The removable battery of a small drone needs a tray that protects its soft cell and slides into the aircraft's tail. A separate lid closes it for good.

Datum: middle of the front end at the lid joint; y runs to the tail, mm.
- Bay: 28.2 wide, 9.6 deep below the joint; the tail end is flush at y 67.
- Cell: 25 x 48 x 7.5, from y 9 to 57, glued to the tray's floor.
- Charger board: 23 wide, 1 thick, standing across the tray from y 5.5 to 6.5.
- Sockets on that board open at the front, their tops at the joint: power 9 x 5 at x -4.5, charging 7.5 x 2.6 at x 6.2.
- The lid's latch, 8 wide, dips 1.9 below the joint at the tail.
- Plugging must not push or pull on the cell.
- 50,000 a year; handled and dropped by children.

The bay leaves little round a 25 mm cell, so the walls are 0.9 mm and the tray is 27.8 mm wide. ABS moulds well at that thickness, takes knocks and can be welded to a lid of the same plastic.

The tray is 9.55 mm deep. The cell keeps about 1.1 mm free above it. Two pairs of ribs make slots for the ends of the charger board, so plug forces go into the side walls and not into the cell. A wall 0.5 mm behind the cell keeps it forward.

All openings are notches in the rim, formed where the mould halves meet, so the tool needs no slides. The tail notch is 2.05 mm deep: the latch can dip its 1.9 mm, and the notch's floor then stops a hard thumb from bending it further. Bottom edges are rounded 0.6 mm to help the tray into the bay.

That wall also protects the cell's tail end. The latch at rest lies 0.3 mm below the joint, which leaves a slit 8.6 mm wide and 1.75 mm high above the notch's floor. Over a low rib of 3 mm, which is enough to keep the cell forward, a child could push a pin through the slit into the soft cell. The wall therefore runs from side to side and is 7.4 mm high. Its top is 1.25 mm below the joint, just clear of the pressed latch, which dips about 1.1 mm there.

The wall alone isn't enough. A pin still fits through the 0.95 mm between it and the resting latch. The lid's slots on both sides of the latch, 1.1 mm wide, start at y 51 and so lie open over the cell's last 6 mm. A deburred strip of hard stainless steel, 21 mm wide and 0.15 mm thick, is therefore taped on top of the cell, from y 45 to the wall at y 57.5. With 0.05 mm of tape, its top is 0.95 mm below the joint; the pressed latch dips about 0.9 mm there, and lets go of the aircraft before that. The strip's tail end is bent down 2 mm between cell and wall, since a flat one would lie 0.15 mm above the wall's top and let a pin in under it. The strip is a separate piece, so the model below doesn't show it.

The model, in CadQuery:

```python
"""Battery case, in the aircraft's coordinates: the brief's datum lies at (0, -15, 29.15)."""

import math

import cadquery as cq

WALL = 1.0
DRAFT, SHUT_OFF = 0.6, 3  # walls and ribs; notches where the mould's halves meet
TAIL = 52
PACK_W = 27.8
PACK_FRONT = -15
PACK_Z = (19.6, 30.15)
PACK_WALL = 0.9
LID_Z = PACK_Z[1] - WALL
CELL_SIZE, CELL_Y = (25, 48, 7.5), -6
SOCKET_X, SOCKET_SIZE, USB_X, USB_SIZE = -4.5, (9, 5.5, 5), 6.2, (7.5, 5.5, 2.6)  # micro-USB B
CELL_BOARD = (23, 1)
LATCH_W = 8

CONTACT_Z = LID_Z - SOCKET_SIZE[2] / 2


def pack_block(z, inset=0.0):
    """The pack's outline at the lid, drawn in by the draft on its way down to z."""
    outline = (
        cq.Sketch()
        .rect(PACK_W - 2 * inset, TAIL - PACK_FRONT - 2 * inset)
        .vertices()
        .fillet(1.6 - inset)
    )
    return (
        cq.Workplane("XY", origin=(0, (PACK_FRONT + TAIL) / 2, LID_Z))
        .placeSketch(outline)
        .extrude(z - LID_Z, taper=DRAFT)
    )


def notch(x, width, depth, y0, y1):
    """A notch in the rim, widening upwards by the shut-off angle."""
    low = width / 2
    high = low + (depth + 1) * math.tan(math.radians(SHUT_OFF))
    return (
        cq.Workplane("XZ", origin=(x, y1, LID_Z))
        .polyline([(-low, -depth), (low, -depth), (high, 1), (-high, 1)])
        .close()
        .extrude(y1 - y0)
    )


floor = PACK_Z[0] + PACK_WALL
case = pack_block(PACK_Z[0]).faces("<Z").edges().fillet(0.6)
case = case.cut(pack_block(floor, PACK_WALL))

end = CELL_Y + CELL_SIZE[1] + 0.5
end_rib = (
    cq.Workplane("XY", origin=(0, end + WALL / 2, floor))
    .rect(PACK_W - 1, WALL)
    .extrude(LID_Z - 1.25 - floor, taper=DRAFT)
)  # keeps pins off the cell's end, and clears the pressed latch
case = case.union(end_rib)

# slots that take the plug's push and pull off the cell
rib_x0, rib_x1 = CELL_BOARD[0] / 2 - 1.2, PACK_W / 2 - 0.5
for s in (1, -1):
    for y in (PACK_FRONT + SOCKET_SIZE[1] - 0.08 - WALL, PACK_FRONT + SOCKET_SIZE[1] + CELL_BOARD[1] + 0.08):
        rib = (
            cq.Workplane("XY", origin=(s * (rib_x0 + rib_x1) / 2, y + WALL / 2, floor))
            .rect(rib_x1 - rib_x0, WALL + 0.1)
            .extrude(CONTACT_Z - 0.5 - floor, taper=DRAFT)
        )
        case = case.union(rib)

for x, (w, _, h) in ((SOCKET_X, SOCKET_SIZE), (USB_X, USB_SIZE)):
    case = case.cut(notch(x, w + 0.1, h, PACK_FRONT - 1, PACK_FRONT + 2))
case = case.cut(notch(0, LATCH_W + 0.6, 2.05, TAIL - 2, TAIL + 1))  # its floor stops the latch

result = case
```
